The hot end of a 3D printer hangs on an upright steel barrel. This part steadies the barrel sideways on the moving head.

Origin: the barrel's axis, at the top of a water-cooled block below. x points to the head's middle, y to the rear.

- Barrel: 8 mm, ending at z = 23. It must slide for height setting, then be gripped.
- Carriage: a face at y = 7 with M3 threads at (x, z) = (-10, 19), (-8, 7), (8, 7), (12, 19), and a ledge above at z = 26.
- A vertical M3 tie at (0, -9) pulls the cooled block, 16 mm wide, up against this part with 300 N. The part must pass that on to the ledge.
- Hoses run beyond x = 23.5. Nothing may stand out past x = -20, where the carriage meets its stop.
- Chamber air at 70 °C.
- 20 a year.

Grip and squeeze both stay low here, so solid printed ABS will do in 70 °C air. The block is 42.8 × 20 × 26 mm. It fills the height between cooled block and ledge, so the tie's pull passes straight through it. Over the 16 mm wide contact, less the holes, that is 300 / 244 = 1.2 MPa on average. But the tie stands only 4 mm behind the front edge, so the pressure fades out over 3 × 4 = 12 mm and peaks at that edge, at 2 × 300 / (16 × 12) = 3.1 MPa, and a little more with the holes. ABS at 70 °C yields at some 20 MPa, so it holds, but it creeps: the tie is tightened again after the first hot prints.

The barrel's bore is reamed to 8.05 mm, with a chamfer below. It slides until a 0.8 mm slit, from the bore to the outer side, is closed. The two M3 screws on that side cross the slit, so the same screws that hold the part to the carriage also grip the barrel. The other two keep it seated while the slit is slack.

The tie has its own 3.4 mm hole in front, with 3.3 mm of plastic left to the bore. It is drilled clean after printing. Three screw heads sit in round recesses 1 mm deep.

The part in build123d (millimetres):

```python
"""Left barrel clamp. Origin in the middle of the head: the brief's datum lies at (-32, -60, -14), its axes parallel to these."""

from build123d import *

X, Y, Z = Vector(1, 0, 0), Vector(0, 1, 0), Vector(0, 0, 1)
CUT = Mode.SUBTRACT
CLEAR = {3: 3.4, 4: 4.5, 5: 5.5, 8: 8.4}  # clearance holes
CARRIAGE_X = 52
CARRIAGE_BOTTOM = -14
HEAD_FRONT = -73
NOZZLE_X = 32
NOZZLE_Y = -60
HOSE_GAP = 9.2
CLAMP_BACK, CLAMP_SCREWS, CLAMP_PLATE_SCREW = -53, [(42, 5), (40, -7), (24, -7)], (20, 5)
CLAMP_PLATE_T = 1
TIE_Y = -69
BARREL_D = 8


def seat(point, out, across=None):
    """A place whose z points along out."""
    return Plane(origin=point, z_dir=out, x_dir=across).location


def block(x, y, z, r=0, along=Z, mode=Mode.ADD):
    """A rectangle between limits, its corners rounded, extruded along an axis."""
    plane, u, v, w = (Plane.XY, x, y, z) if along == Z else (Plane.YZ, y, z, x) if along == X else (Plane.ZX, z, x, y)
    with BuildSketch(plane.offset(min(w))) as outline:
        with Locations((sum(u) / 2, sum(v) / 2)):
            Rectangle(abs(u[1] - u[0]), abs(v[1] - v[0]))
        if r:
            fillet(outline.vertices(), r)
    extrude(outline.sketch, abs(w[1] - w[0]), dir=along, mode=mode)


def boss(point, way, d, length, mode=Mode.ADD):
    with Locations(seat(point, way)):
        Cylinder(d / 2, length, align=(Align.CENTER, Align.CENTER, Align.MIN), mode=mode)


def bore(point, way, d, depth, lead_in=0):
    """A hole from point along way, with a chamfer at its mouth."""
    boss(point, way, d, depth, CUT)
    if lead_in:
        with Locations(seat(point, way)):
            Cone(d / 2 + lead_in, d / 2, lead_in, align=(Align.CENTER, Align.CENTER, Align.MIN), mode=CUT)


CLAMP_TOP = 12
side = -1

with BuildPart() as clamp:
    block((HOSE_GAP, CARRIAGE_X), (HEAD_FRONT, CLAMP_BACK), (CARRIAGE_BOTTOM, CLAMP_TOP), 1.5, Y)
    bore((NOZZLE_X, TIE_Y, CARRIAGE_BOTTOM), Z, CLEAR[3], 40)
    bore((NOZZLE_X, NOZZLE_Y, CARRIAGE_BOTTOM), Z, BARREL_D + 0.05, 40, 0.5)
    block((NOZZLE_X, CARRIAGE_X), (NOZZLE_Y - 0.4, NOZZLE_Y + 0.4), (CARRIAGE_BOTTOM, CLAMP_TOP), mode=CUT)
    for x, z in [*CLAMP_SCREWS, CLAMP_PLATE_SCREW]:
        bore((x, HEAD_FRONT, z), Y, CLEAR[3], 20)
    for x, z in CLAMP_SCREWS:
        bore((x, HEAD_FRONT, z), Y, 6, CLAMP_PLATE_T)
    if side < 0:
        mirror(about=Plane.YZ, mode=Mode.REPLACE)

result = clamp.part
```
